The pick guard of a mandolin is a butterfly cut from dark sheet, 0.8 mm thick and glued flush into the top. Its abdomen should stand out as a pale, separate piece. Take as datum the centre of the thorax inlay's lowest part, an upright oval 7 mm wide and 12 mm high. The abdomen hangs directly below it on the centre line, with a 0.1 mm glue gap between the two.

The guard's rounded lower tip is 25.7 mm below the datum, and its tail is 14 mm wide at 18 mm below. The window in the guard will be cut to the abdomen's outline. Enough dark sheet must remain around it to be handled before gluing. Picks will scrape over the piece, and it is levelled with its surroundings. One per instrument, 300 in a year.

Pearl-coloured acetate, 0.8 mm thick like the guard, gives the contrast and can be levelled together with it. The piece is cut flat from sheet.

Its outline is a lens of two equal arcs, 9.5 mm wide and 19 mm from point to point, which reads as an abdomen and is simple to cut. The lower point lies 22.5 mm below the datum, so about 3 mm of dark sheet remains at the guard's tip.

The upper point would run into the thorax. I cut it away along the thorax's oval, enlarged by 0.1 mm for the glue. That leaves a shallow hollow in which the thorax sits, with a small horn on each side, and a piece about 17 mm long overall. The horns are thin, so it should be handled by its lower end.

CAD program (CadQuery, mm):

```python
"""Abdomen inlay. The origin lies on the centre line, 44.5 mm below the datum (the centre of the thorax's lowest oval), and +Y points up toward the thorax."""

import cadquery as cq

INLAY_T, GLUE = 0.8, 0.1  # depth of the inlays and the gap round them
THORAX = (44.5, 3.5, 6)  # place and half axes of the oval next to the abdomen
ABDOMEN_Y, ABDOMEN_W = (22, 41), 9.5

y, a, b = THORAX
window = (
    cq.Workplane("XY")
    .center(0, y)
    .ellipse(a + GLUE, b + GLUE)
    .extrude(INLAY_T / 2, both=True)
)

piece = (
    cq.Workplane("XY")
    .workplane(offset=-INLAY_T / 2)
    .moveTo(0, ABDOMEN_Y[0])
    .sagittaArc((0, ABDOMEN_Y[1]), ABDOMEN_W / 2)
    .sagittaArc((0, ABDOMEN_Y[0]), ABDOMEN_W / 2)
    .close()
    .extrude(INLAY_T)
    .cut(window)
)

result = piece
```
